Under the end of an infeed conveyor, a shelf carries the tank that washes glue off the belt. Two upright brackets hold the shelf out from the frame's legs. 80 a year.

Measure from the corner where the shelf's underside meets the face of the mounting plate. That plate is steel, 6 mm thick, and reaches 145 mm down from the corner; it is screwed to the leg. The shelf is 4 mm steel and ends 264 mm out from the corner, where it must still be supported.

The filled tank weighs an estimated 17 kg, shared by both brackets, with its centre 124 mm out. It is pulled off and pushed back daily, and water gets spilled. Bracket, shelf and mounting plates leave the machine as one unit.

This is a cantilever with little on it: 17 x 9.81 / 2 = 83 N at 124 mm, or 10.3 N m. At the root, 6 mm thick and 145 mm deep, that gives about 0.5 MPa. The interfaces set the outline more than the load does.

The gusset is laser-cut from 6 mm S235, like the mounting plate it is welded to. Its back uses that plate's full 145 mm, and its top runs the full 264 mm under the shelf.

The lower edge slopes up to a depth of 28 mm at the outer end, since the bending falls off that way. At the bottom of the back a 15 mm flat replaces a sharp tip, which would melt away in the weld.

A triangular window takes out 0.27 kg. Its long side runs parallel to the sloping edge and leaves a 30 mm strut below, with a 22 mm strip along the shelf.

The part in FreeCAD (millimetres):

```python
"""Shelf gusset."""

import FreeCAD as App
import Part
from FreeCAD import Vector

INFEED_L = 1230
SHELF_END = 1500
GUSSET_T = 6
GUSSET_H = 145


def prism(start, end, outline):
    points = [Vector(x, start, z) for x, z in outline]
    face = Part.Face(Part.makePolygon(points + points[:1]))
    return face.extrude(Vector(0, end - start, 0))


length, half = SHELF_END - INFEED_L - GUSSET_T, GUSSET_T / 2
part = prism(-half, half, [(0, 0), (0, -GUSSET_H), (15, -GUSSET_H), (length, -28), (length, 0)])
part = part.cut(prism(-half, half, [(50, -22), (50, -95), (205, -22)]))

result = part
Part.show(result)
```
